A mixer's working height is set by an M6 set screw that stands 6.2 mm out of a 14 mm machined flat at the back of its base, and this part must lock that screw against vibration and cover its end. The cook undoes it by hand to reach the screw's hexagon socket and tightens it again, in a kitchen with wet hands and damp cloths; 60,000 a year are needed.

Locking by hand calls for a nut that bears on the flat and gives the fingers grip. The nut is 13 mm across, which leaves 0.5 mm all round within the 14 mm seat. Its lowest 3 mm carry a diamond knurl; above that it narrows to 11.5 mm and closes in a dome with a 5 mm edge radius, smooth to a cloth.

The M6 thread is 7.7 mm deep in a blind hole of 9.2 mm. The screw fills 6.2 mm of it, about one diameter, and the 1.5 mm left lets the screw be set further out before it bottoms.

It is cold headed from C10C steel, because heading forms the dome without cutting it from bar. Knurling, drilling and tapping follow, and nickel plating keeps off rust.

The model, in CadQuery:

```python
"""Dome nut."""

from math import cos, degrees, pi, radians, tan
import cadquery as cq

KNURL_PITCH, KNURL_HELIX, KNURL_DEPTH = 1.6, 30, 0.3  # DIN 82 RGE 1.6


def knurl(body, d, length):
    """Cuts a diamond knurl, from z = 0 up, in a body."""
    count = round(pi * d * cos(radians(KNURL_HELIX)) / KNURL_PITCH)
    twist = degrees(2 * length * tan(radians(KNURL_HELIX)) / d)
    vee = [(d / 2 - KNURL_DEPTH, 0), (d / 2 + 0.1, -0.6), (d / 2 + 0.1, 0.6)]
    for hand in (-1, 1):
        groove = cq.Workplane("XY").polyline(vee).close().twistExtrude(length, hand * twist)
        grooves = [
            groove.rotate((0, 0, 0), (0, 0, 1), hand + i * 360 / count).val()
            for i in range(count)
        ]
        body = body.cut(cq.Workplane("XY").newObject(grooves))
    return body


NUT_D, NUT_KNURL, NUT_DOME_D, NUT_H, NUT_CROWN = 13, 3, 11.5, 11.5, 5
HOLE_D, HOLE_DEPTH, TAP_D, TAP_DEPTH = 5, 9.2, 6, 7.7

nut = (
    cq.Workplane("XZ")
    .moveTo(0, 0)
    .lineTo(NUT_D / 2, 0)
    .lineTo(NUT_D / 2, NUT_KNURL)
    .lineTo(NUT_DOME_D / 2, NUT_KNURL)
    .lineTo(NUT_DOME_D / 2, NUT_H - NUT_CROWN)
    .tangentArcPoint((NUT_DOME_D / 2 - NUT_CROWN, NUT_H), relative=False)
    .lineTo(0, NUT_H)
    .close()
    .revolve(360, (0, 0, 0), (0, 1, 0))
)
nut = knurl(nut, NUT_D, NUT_KNURL)

# The threaded hole, with its drill point
hole = (
    cq.Workplane("XZ")
    .polyline([
        (0, -1),
        (TAP_D / 2, -1),
        (TAP_D / 2, TAP_DEPTH),
        (HOLE_D / 2, TAP_DEPTH),
        (HOLE_D / 2, HOLE_DEPTH),
        (0, HOLE_DEPTH + 0.6 * HOLE_D / 2),
    ])
    .close()
    .revolve(360, (0, 0, 0), (0, 1, 0))
)

result = nut.cut(hole)
```
